- Guard over the plugs behind a robot's base; fitters also step on it. Datum: turning axis and underside of the base, y ahead, z up.
- The base has flat pads at x = ±419, each with four M10 holes at y = −365 and −305, z = 28 and 68.
- Sockets and brake-release buttons face rearward at y = −403, up to z = 130, between x = −180 and 0. Eye and hand must reach them from above; cables come in from behind.
- Turning parts pass at z = 240. A cabinet stands behind y = −750.
- A 780 × 140 mm tread plate lies on top, centred at y = −660, with M6 screws at x = ±370 and 50 mm to each side of its middle.
- Load: a person of 100 kg.
- 60 a year.

A single sheet folded into a U spans the base: 6 mm S355, 838 mm inside, with its top at z = 205. That leaves 35 mm under the turning parts, less the tread plate. Laser cutting and three bends need no tooling, and 6 mm is enough to tap M6 for the tread.

The legs run forward to the pads and take eight screws in 12 mm holes, which forgive the folding. The top stops at y = −430 and has a notch 520 mm wide and 150 mm deep, so that buttons and plugs can be seen and reached.

The notch sets the strength. Behind it a strip 161 mm wide carries the person. If it is left flat, 1 kN in the middle of 838 mm gives 217 MPa with freely resting ends, against a yield of 355. The same sum gives up to 20 mm of sag. That holds only for a person who stands still. One who steps on briskly loads it with up to twice the weight, which makes 434 MPa, and a flat strip takes a set; a step that sinks 20 mm can also throw a fitter. So a third bend turns the rear edge down by 50 mm between the legs, and a slot 8 mm wide at each end relieves the corner. Under the standing person that leaves about 60 MPa and 2 mm of sag, most of it twist. A brisk step doubles both, to 120 MPa, a third of the yield, and 4 mm. The fold ends at z = 155, so the cables still come in under it.

The part in build123d (millimetres):

```python
"""Step guard."""

import math
from collections import namedtuple
from build123d import *

def polar(radius, angle):
    return radius * math.cos(math.radians(angle)), radius * math.sin(math.radians(angle))


ON_BASE = (Align.CENTER, Align.CENTER, Align.MIN)
CUT = Mode.SUBTRACT
MIDDLE = ((0, 0),)
SENSOR_PORT = 9.73  # G1/8
PITCH = {3: 0.5, 4: 0.7, 5: 0.8, 6: 1, 8: 1.25, SENSOR_PORT: 0.907, 10: 1.5, 12: 1.75, 16: 2, 18: 1, 20: 1.5, 24: 3, 30: 2, 45: 1.5, 55: 2, 210: 3}  # thread pitches; this part taps only M6
CLEAR = {3: 3.4, 4: 4.5, 5: 5.5, 6: 6.6, 8: 9, 10: 11, 12: 13.5, 16: 17.5, 20: 22, 24: 26}  # ISO 273 medium
CLINCH = {4: (5.4, 7.9, 2), 5: (6.4, 8.7, 2), 6: (8.7, 11, 4)}  # self-clinching nuts: shank, body, height


def level(z, x=0, y=0, way=1):
    """A face that looks up, or down with way = -1."""
    return Plane((x, y, z), (1, 0, 0), (0, 0, way))


def side(x, y=0, z=0, way=1):
    """A face that looks to the right, or to the left with way = -1."""
    return Plane((x, y, z), (0, 1, 0), (way, 0, 0))


def rear(y, x=0, z=0):
    """A face that looks to the rear, toward -y; its own axes are x and z."""
    return Plane((x, y, z), (1, 0, 0), (0, -1, 0))


def grid(us, vs):
    return tuple((u, v) for u in us for v in vs)


def pair(half):
    return -half, half


def belt(*wheels):
    """The face inside a belt that runs anticlockwise round (u, v, radius); a negative radius is a hollow."""
    touches = []
    for (u0, v0, r0), (u1, v1, r1) in zip(wheels, wheels[1:] + wheels[:1]):
        turn = math.atan2(v1 - v0, u1 - u0) - math.acos((r0 - r1) / math.hypot(u1 - u0, v1 - v0))
        touches.append(math.degrees(turn))
    arcs = []
    for (u, v, r), start, end in zip(wheels, touches[-1:] + touches, touches):
        sweep_by = (end - start) % 360 if r >= 0 else -((start - end) % 360)
        arcs.append([Vector(u, v) + Vector(polar(r, start + sweep_by * t)) for t in (0, 0.5, 1)])
    edges = [Edge.make_three_point_arc(*arc) for arc, wheel in zip(arcs, wheels) if wheel[2]]
    return Face(Wire(edges + [Edge.make_line(a[2], b[0]) for a, b in zip(arcs, arcs[1:] + arcs[:1])]))


def rounded(*corners):
    """The face inside corners (u, v, radius), given anticlockwise."""
    wheels = []
    for before, (u, v, r), after in zip(corners[-1:] + corners, corners, corners[1:] + corners[:1]):
        a, b = (Vector(before[0] - u, before[1] - v)).normalized(), (Vector(after[0] - u, after[1] - v)).normalized()
        centre = Vector(u, v) + (a + b) * (r / abs(a.cross(b).Z))
        wheels.append((centre.X, centre.Y, math.copysign(r, b.cross(a).Z)))
    return belt(*wheels)


def window(u, v, width, height, radius, angle=0):
    """A rectangle with round corners about (u, v)."""
    corners = [(a * width / 2, b * height / 2, radius) for a, b in ((-1, -1), (1, -1), (1, 1), (-1, 1))]
    return Pos(u, v) * Rot(0, 0, angle) * rounded(*corners)


def prism(face, start, end, on=Plane.XY, mode=Mode.ADD):
    """The face extruded square to a plane, between two heights over it."""
    extrude(on.offset(start) * face, end - start, dir=on.z_dir, mode=mode)


def rod(d, start, end, on=Plane.XY, spots=MIDDLE, mode=Mode.ADD):
    """Cylinders square to a plane, between two heights over it."""
    with Locations(*[on.location * Pos(u, v, start) for u, v in spots]):
        Cylinder(d / 2, end - start, align=ON_BASE, mode=mode)


def folded(path, thickness, radius=None):
    """The section of bent sheet; the metal lies to the left of the path."""
    radius = radius or thickness
    points = [Vector(p) for p in path]
    ways = [(b - a).normalized() for a, b in zip(points, points[1:])]
    right, left = [], []
    for p, before, after in zip(points, ways[:1] + ways, ways + ways[-1:]):
        bend = before.cross(after).Z
        across = p + Vector(0, 0, 1).cross(before + after) * (thickness / (1 + before.dot(after)))
        radii = (radius + thickness, radius)[::1 if bend > 0 else -1] if abs(bend) > 1e-6 else (0, 0)
        right.append((p.X, p.Y, radii[0]))
        left.append((across.X, across.Y, radii[1]))
    return rounded(*right, *reversed(left))


EDGE_BREAK, FINGER = 0.3, 12.5  # cut edges that a hand or a cable meets are brushed or ground off so far


def break_edges(piece, thickness, size):
    """Breaks the cut edges of the sheet or plate that is being built, but for round holes that no finger enters; a size of 0 leaves it as cut."""
    if size:
        rims = {face for face in piece.faces() if 2 * face.area < thickness * sum(edge.length for edge in face.edges())}
        cut = {edge for face in rims for edge in face.edges()}
        skins = [face for face in piece.faces() if face not in rims]
        wires = [face.outer_wire() for face in skins] + [wire for face in skins for wire in face.inner_wires() if len(wire.edges()) > 1 or wire.length > math.pi * FINGER]
        chamfer([edge for wire in wires for edge in wire.edges() if edge in cut], size)


def outline(*points):
    return Face(Wire.make_polygon(points))


Cut = namedtuple("Cut", "kind face d depth spots cored lead", defaults=(0, MIDDLE, 0, 0))


def machine(cuts):
    """Takes the machined features out of the piece that is being built."""
    for cut in cuts.values():
        if isinstance(cut.d, tuple):
            tool = Solid.extrude(window(0, 0, *cut.d, 10), (0, 0, cut.depth))
        else:
            r, floor = (CLINCH[cut.d][0] if cut.kind == "nut" else cut.d) / 2, -cut.depth
            if cut.kind in ("face", "spigot"):
                inner = cut.cored / 2 * (cut.kind == "spigot")
                section = [(inner, 0), (r, 0), (r, cut.depth), (inner, cut.depth)]
            else:
                mouth = [(r, -cut.lead), (r + cut.lead, 0)] if cut.lead else [(r, 0)]
                pitch = PITCH[cut.d] if cut.kind == "tap" else 0  # a tap drill goes two pitches deeper
                end = [(0, floor - 2 * pitch), (r - pitch / 2, floor - 2 * pitch), (r - pitch / 2, floor)] if pitch else [(0, floor)]
                section = [*end, (r, floor), *mouth, (0, 0)]
            tool = Solid.revolve(outline(*[(u, 0, z) for u, z in section]), 360, Axis.Z)
        add([place * tool for place in seats(cut)], mode=CUT)


def seats(cut, above=0, frame=Location()):
    """The places of a feature's spots, at a height over its face."""
    return [frame * cut.face.location * Pos(u, v, above) for u, v in cut.spots]


BASE_HALF = 419
BASE_FRONT = 395
GUARD_SCREWS = grid((-365, -305), pair(20))
GUARD_SHEET, GUARD_TOP, GUARD_REAR = 6, 205, BASE_FRONT - 1136
GUARD_NOTCH = (520, 300)  # eye and hand reach the brake buttons and the plugs through it
GUARD_FOLD, FOLD_HALF, FOLD_RELIEF = 50, 395, (8, 22)  # the rear edge is turned down to stiffen the step; width and depth of the relief at each end
GUARD_CUTS = {"tread": Cut("tap", level(GUARD_TOP, 0, -660), 6, GUARD_SHEET + 3, grid(pair(370), pair(50)))}
edge = EDGE_BREAK

half = BASE_HALF + GUARD_SHEET
with BuildPart() as guard:
    prism(folded([(half, 4), (half, GUARD_TOP), (-half, GUARD_TOP), (-half, 4)], GUARD_SHEET, 10), -500, 0, rear(GUARD_REAR))
    prism(rounded((-660, 4, 0), (-275, 4, 0), (-275, 186, 34), (-335, 186, 20), (-350, 175, 0), (-430, 175, 0), (-430, 220, 0), (GUARD_REAR, 220, 0), (GUARD_REAR, 160, 0)),
          -half, half, Plane.YZ, Mode.INTERSECT)
    rod(CLEAR[10] + 1, -half, half, side(0, 0, 48), GUARD_SCREWS, CUT)
    rod(34, -half, half, side(0, -309, 152), mode=CUT)  # eyes to lift the guard alone, never the robot
    prism(window(0, -430, *GUARD_NOTCH, 40), GUARD_TOP - GUARD_SHEET, GUARD_TOP, mode=CUT)
    prism(window(0, GUARD_REAR, 2 * (FOLD_HALF + FOLD_RELIEF[0]), 2 * FOLD_RELIEF[1], 3), GUARD_TOP - GUARD_SHEET, GUARD_TOP, mode=CUT)  # room for the fold and its reliefs
    prism(folded([(GUARD_REAR + FOLD_RELIEF[1], GUARD_TOP), (GUARD_REAR, GUARD_TOP), (GUARD_REAR, GUARD_TOP - GUARD_FOLD)], GUARD_SHEET, 10), *pair(FOLD_HALF), Plane.YZ)
    rod(CLEAR[8], -half, half, Plane.YZ, grid((-690, -480), [155]), CUT)
    machine(GUARD_CUTS)
    break_edges(guard, GUARD_SHEET, edge)

result = guard.part
```
